Six battery packs, each 47 × 45 × 140 mm and 0.63 kg, ride between two discs 158 mm apart in an underwater vehicle's dry hull, and one of these parts holds each end of the block. The packs lie along the hull, three across and two high, centred on its axis. Four hexagon rods, 9.5 mm across flats, run past at 57 mm to each side and 57 mm up and down. Everything stays within the discs' 91.5 mm radius. Packs must slide out sideways past the rods with their leads on, and a cover 72 mm wide, with a 10 mm foam pad toward the packs that is squeezed by 3 mm, closes that side with two M3 screws at each end, 30 mm above and below the axis. Foam strips 6 mm thick lie above and below the packs, and 3 mm strips at their ends. The vehicle may stand on end, so one cradle can carry all 37 N. Yearly need: 40.

The cradle is a shallow tray with one side missing, threaded on the rods. At 40 a year I sinter it in PA12, which insulates and needs no tool.

It is 24 mm high: a 7 mm floor, 2 mm for the squeezed end strips and 15 mm of grip on each pack. Two floors leave 144 mm for packs of 140, so each end strip is squeezed by 1 mm. The recess is 99 mm high for 90 mm of packs, which squeezes the upper and lower strips by 1.5 mm each and leaves foam to take swelling. That 99 mm also passes between the rods.

Bosses of 19 mm with 11.5 mm holes slip over the rods, so the cradle needs no screws of its own. Walls are 3 mm, and thin to 1.75 mm beside the rods' holes.

A channel 32 mm wide runs through the floor to the open side, so that leads and plugs slide out with their packs. Six windows lighten the floor. At the open side two 4 mm holes take melted-in M3 inserts for the cover.

The part in FreeCAD (millimetres):

```python
"""Battery cradle. Takes one end of the stack. It is open toward +x, where the packs slide out between the rods with their plugs in the floor's channel. z runs along the hull's axis, from the disc's face toward the packs, and y runs up and down."""

import FreeCAD as App
import Part
from FreeCAD import Vector

ROD_AT = 57
ROD_L = 158
PACK_L = 140
PACK_W = 47
PACK_H = 45
PACK_PLAY = 2
CUSHION_L = 134
CUSHION_T = 6
CUSHION_NIP = 1.5
CRADLE_H, CRADLE_WALL, CRADLE_LEAD_WAY, CRADLE_WINDOW_Y = 24, 3, 32, 30
GATE_W = 72
GATE_SCREW_Y = 30
GATE_PAD_T = 10
GATE_PAD_NIP = 3


def rounds(d, h, spots):
    return [Part.makeCylinder(d / 2, h, Vector(x, y, 0)) for x, y in spots]


def slab(w, h, r, depth, centre):
    """A box with rounded upright edges, centred in x and y on the middle of its underside."""
    box = Part.makeBox(w, h, depth, centre - Vector(w / 2, h / 2, 0))
    upright = [e for e in box.Edges if abs(e.CenterOfMass.z - centre.z - depth / 2) < 0.01]
    return box.makeFillet(r, upright)


def corners(x, y, centre=(0, 0)):
    return [(centre[0] + a * x, centre[1] + b * y) for a, b in ((1, 1), (-1, 1), (-1, -1), (1, -1))]


TRAY_POSTS = corners(ROD_AT, ROD_AT)
STACK_X, STACK_Y, CRADLE_FLOOR = 1.5 * PACK_W, PACK_H + CUSHION_T - CUSHION_NIP, (ROD_L - PACK_L) / 2 - PACK_PLAY
GATE_X, GATE_SCREW_Z = STACK_X + GATE_PAD_T - GATE_PAD_NIP, CRADLE_FLOOR / 2

back, half, mouth = -STACK_X - CRADLE_WALL, STACK_Y + CRADLE_WALL, GATE_W / 2
points = [(back, -half), (CUSHION_L / 2, -half), (GATE_X, -mouth), (GATE_X, mouth), (CUSHION_L / 2, half), (back, half)]
outline = Part.makePolygon([Vector(x, y, 0) for x, y in points + points[:1]])
cradle = Part.Face(outline).extrude(Vector(0, 0, CRADLE_H))
back_edges = [e for e in cradle.Edges
              if abs(e.CenterOfMass.x - back) < 0.01 and abs(e.CenterOfMass.z - CRADLE_H / 2) < 0.01]
cradle = cradle.makeFillet(3, back_edges)

cradle = cradle.multiFuse(rounds(19, CRADLE_H, TRAY_POSTS)).removeSplitter()

cuts = rounds(11.5, CRADLE_H, TRAY_POSTS)
cuts.append(slab(4 * STACK_X, 2 * STACK_Y, 3, CRADLE_H, Vector(STACK_X, 0, CRADLE_FLOOR)))
cuts.append(slab(4 * STACK_X, CRADLE_LEAD_WAY, 6, CRADLE_FLOOR, Vector(STACK_X + 10, 0, 0)))
for k in (-1, 0, 1):
    for side in (-1, 1):
        cuts.append(slab(PACK_W - 6, 20, 4, CRADLE_FLOOR, Vector(k * PACK_W, side * CRADLE_WINDOW_Y, 0)))
for y in (-GATE_SCREW_Y, GATE_SCREW_Y):
    cuts.append(Part.makeCylinder(4 / 2, 6.5, Vector(GATE_X, y, GATE_SCREW_Z), Vector(-1, 0, 0)))
for tool in cuts:
    cradle = cradle.cut(tool)

result = cradle.removeSplitter()
Part.show(result)
```
